This is the motor-end plate of a round gearbox, 25 mm across. The motor's face is z = 0 and its shaft the axis.

The motor has a 6.45 mm pilot, 1.5 mm high, and M2 threads at x ±8.5. Its pinion, 5.84 mm across, is already on when the plate goes over it. Two loose 2 mm gear pins stand on the motor's face at (5.95, −3.50) and (5.77, 3.40). The gears on them must rest at z 2.85 and 4.45, and reach at most 5.14 mm from their pins. A sleeve, 24.2 mm inside and 25 mm outside, starts at z 2.5. The front plate must be held at z 19, by two M2 × 8 screws at y ±8.5 that reach down to z 15.

At a jam, a gear pushes the first pin with 205 N at z 14.5. Greased, indoors; 9,000 a year.

The front plate has to be held 19 mm off the motor, so I cast two pillars in one with the plate. Loose spacers would add joints between the two ends of each pin. Zinc die casting suits 9,000 a year and fills slim pillars: 4.6 mm at the foot, 4 mm at the top, which is also their draft. They pass the gears by at least 0.3 mm.

The plate is 2.5 mm thick. The lowest gear runs 0.35 mm above it and over a motor screw, so those screws are countersunk. Small bosses, 3.3 mm across, lift the two gear stacks to 2.85 and 4.45 mm.

A full spigot for the sleeve would foul the lowest gear, so only two lugs remain, beyond y ±9.

The 6.5 mm pilot hole lets the pinion through and centres the plate. It is reamed in one set-up with the pin holes, so the gear distances don't depend on the casting. The pillars are tapped 5 mm deep.

The model, in CadQuery:

```python
"""Rear plate."""

from math import acos, cos, degrees, radians, sin, tan
import cadquery as cq

lead_in = 0.3  # chamfer of bores, spigots and tooth ends
box_d, box_l, face_pitch = 25, 23, 17
rim_t = 2.5
plate_t = 4
spigot_d = 24.1
spigot_lug_w, spigot_lug_y = 14, 9  # the rear plate's spigot is two lugs, and the first gear runs between them
pillar_d, pillar_foot_d, pillar_thread_l, pillar_drill_l = 4, 4.6, 5, 6.5
m2_clear = 2.2
m2_sink_d = 4.6
pin_d = 2
pin_boss_d = 3.3
pair = (-face_pitch / 2, face_pitch / 2)
ceiling = box_l - plate_t
stack_play = 0.3  # end play of all the gears on one pin
wheel_gap = 2 * stack_play  # at either end of the play, teeth that must not mesh stay 0.3 apart
first_gear_w = 1
first_gear_z = 3
wheel_zs = (first_gear_z, first_gear_z + first_gear_w + wheel_gap)  # the lowest wheel on each pin
pin_radii, pin_distance = (6.9, 6.7), 6.9
pin_angle = degrees(acos((pin_radii[0] ** 2 + pin_radii[1] ** 2 - pin_distance**2) / (2 * pin_radii[0] * pin_radii[1]))) / 2
pins = [(r * cos(radians(a)), r * sin(radians(a))) for r, a in zip(pin_radii, (-pin_angle, pin_angle))]
stack_feet = [foot - stack_play / 2 for foot in wheel_zs]
pilot_d = 6.5
draft = 1


def drafted(r, height):
    """The radius at the other end of a drafted boss; a negative height gives the narrow end."""
    return r + height * tan(radians(draft))


def spigoted_disc():
    """A gearbox plate's drafted rim, and the spigot for the sleeve."""
    return (
        cq.Workplane("XZ")
        .polyline([
            (0, 0),
            (box_d / 2, 0),
            (drafted(box_d / 2, -rim_t), rim_t),
            (spigot_d / 2, rim_t),
            (drafted(spigot_d / 2, rim_t - plate_t), plate_t),
            (0, plate_t),
        ])
        .close()
        .revolve(360, (0, 0), (0, 1))
        .faces(">Z")
        .edges()
        .chamfer(lead_in)
    )


def rear_plate_casting():
    around_lugs = (
        cq.Workplane("XY", origin=(0, 0, rim_t))
        .circle(box_d)
        .rarray(1, box_d, 1, 2)
        .rect(spigot_lug_w, box_d - 2 * spigot_lug_y)
        .extrude(plate_t)
    )
    plate = (
        spigoted_disc()
        .cut(around_lugs)
        .copyWorkplane(cq.Workplane("XY", origin=(0, 0, rim_t)))
        .pushPoints([(x, 0) for x in pair])
        .cskHole(m2_clear, m2_sink_d, 90)
    )
    for y in pair:
        pillar = cq.Solid.makeCone(pillar_foot_d / 2, pillar_d / 2, ceiling - rim_t, cq.Vector(0, y, rim_t))
        plate = plate.union(cq.Workplane(obj=pillar))
    for (x, y), low in zip(pins, stack_feet):  # each stack of gears stands on a boss
        plate = plate.union(
            cq.Workplane("XY", origin=(x, y, rim_t)).circle(pin_boss_d / 2).extrude(low - rim_t)
        )
    return plate


plate = (
    rear_plate_casting()
    .faces("<Z")
    .workplane(origin=(0, 0, 0))
    .cskHole(pilot_d, pilot_d + 2 * lead_in, 90)
)
for (x, y), low in zip(pins, stack_feet):
    plate = (
        plate.copyWorkplane(cq.Workplane("XY", origin=(0, 0, low)))
        .pushPoints([(x, y)])
        .cskHole(pin_d, pin_d + 2 * lead_in, 90)
    )
plate = (
    plate.copyWorkplane(cq.Workplane("XY", origin=(0, 0, ceiling)))
    .pushPoints([(0, y) for y in pair])
    .cboreHole(1.6, 2, pillar_thread_l, pillar_drill_l)
)

result = plate
```
